- Two joints of a robot arm each leave a gap between a housing and a link, which turn against each other. This part fills it, hides the gear and keeps fingers out.
- Datum: the housing's end face, on the joint's axis.
- Inside: the gear's fixed outer ring, 110 mm in diameter, runs through the whole gap.
- Housing: 124 mm in diameter at one joint, 120 mm at the other. The part is bonded to its end face.
- Link: of the same diameter as its housing. Its edge begins 12.5 mm from the datum and turns, so it must not rub.
- One piece should fit both joints.
- No load beyond knocks; splashes and wiping.
- 300 a year.

The ring only has to fill a gap, and at 300 a year a mould is hard to justify. It is printed from nylon powder in PA12 and dyed black, so scratches do not show.

The bore is 110.5 mm, which slips over the gear with 0.25 mm all round and centres the ring while the bond sets. The length of 12 mm leaves 0.5 mm to the turning link. That is too narrow for a finger and wide enough for a printed face.

For the outside I choose 123 mm. At the larger joint it sits 0.5 mm below the housing's surface, and at the smaller one it stands 1.5 mm proud as a visible band. That small step is the price of using one piece for both. All four edges have a 0.6 mm chamfer.

The part in CadQuery (millimetres):

```python
"""Shoulder ring."""

import cadquery as cq

GEAR_D = 110  # strain-wave gear: outside
PITCH_D = 124
RING_W = 12


def make_joint_ring(gear_d, pitch_d, ring_w):
    """The dark ring round a gear."""
    return (
        cq.Workplane("XY")
        .circle(max(pitch_d - 1, gear_d + 5) / 2)
        .circle((gear_d + 0.5) / 2)
        .extrude(ring_w)
        .edges("%CIRCLE")
        .chamfer(0.6)
    )


result = make_joint_ring(GEAR_D, PITCH_D, RING_W)
```
